On the side of a bench filling machine, an upright post carries the nozzle. This part fixes the post to the case and lets the user free it, turn or slide it, and lock it again by hand. Origin: case wall; x to the rear, y up, z outwards; mm.

- Wall: 1.5 sheet with a 3 mm backing plate. M5 × 16 screws come from inside at (−14,±14) and (17,±10).
- Post: 14.96 diameter, upright, axis at x 0, z 45. A flat 6.5 from its axis, for the arm's screw, runs its whole length.
- Clamp lever: bought, M8 stud 32 long, 65 mm handle, on a 1.6 washer.
- A knock on the nozzle twists the post with 2.4 N m, and it must not slip.
- Post, arm and nozzle weigh about 1 kg and must not drop when freed.
- Oil splashes; 300 a year.

A slit clamp grips the post without marking it. The boss is 6061, 58 mm in diameter and 57 mm long, turned, cross-bored at 15 mm and anodised.

A 2 mm slit runs through the bore's axis and stops 20 mm beyond it, leaving a web as the hinge. The lever sits 16 mm on the other side. It passes through the outer jaw in a 9 mm hole and threads into the inner one for about 17 mm, over two diameters.

With 50 N on the handle the stud pulls about 3.25/(0.2 × 0.008) = 2 kN. At a friction of 0.15 that holds 2 × 0.15 × 2000 × 0.0075 = 4.5 N m, before the hinge's leverage.

Three grooves above the lever take O-rings that drag on the post. At an estimated 8 N each, they carry the 1 kg when the lever is freed.

The model, in CadQuery:

```python
"""Boss."""

import cadquery as cq

BOSS_D = 58
BOSS_L = 57
BOSS_CHAMFER = 2.5
BOSS_HOLES = [(-14, -14), (-14, 14), (17, -10), (17, 10)]  # they fit one way only
SLIT = 2
SLIT_END = -20
LEVER_OFFSET = 16
POST_OUT = 45
POST_BORE = 15
DRAG_GROOVE_D = 17.4
DRAG_GROOVE_W = 2
BOSS_RINGS = (10, 16, 22)

BOSS_THREAD, LEVER_THREAD = 13, 35  # depths from the two ends


def cross_cylinder(d, length, y=0):
    """A cylinder along the post's axis, centred at y."""
    return cq.Workplane("XZ", origin=(0, y, POST_OUT)).circle(d / 2).extrude(length / 2, both=True)


part = (
    cq.Workplane("XY")
    .circle(BOSS_D / 2)
    .extrude(BOSS_L)
    .faces(">Z")
    .edges()
    .chamfer(BOSS_CHAMFER)
    .cut(cross_cylinder(POST_BORE, BOSS_D + 2))
)
for y in BOSS_RINGS:
    part = part.cut(cross_cylinder(DRAG_GROOVE_D, DRAG_GROOVE_W, y))

# the lever draws this slit shut on the post
slit = cq.Workplane("XY", origin=(SLIT_END + BOSS_D / 2, 0, POST_OUT)).box(BOSS_D, BOSS_D + 2, SLIT)
part = part.cut(slit)

lever = [(LEVER_OFFSET, 0)]
part = (
    part.copyWorkplane(cq.Workplane("XY", origin=(0, 0, BOSS_L)))
    .pushPoints(lever)
    .hole(9, BOSS_L - POST_OUT)
    .pushPoints(lever)
    .hole(8, LEVER_THREAD)
    .pushPoints(lever)
    .hole(6.8, LEVER_THREAD + 3)
)
part = (
    part.copyWorkplane(cq.Workplane("XY"))
    .pushPoints(BOSS_HOLES)
    .circle(5 / 2)
    .cutBlind(BOSS_THREAD)
    .pushPoints(BOSS_HOLES)
    .circle(4.2 / 2)
    .cutBlind(BOSS_THREAD + 3)
)

result = part
```
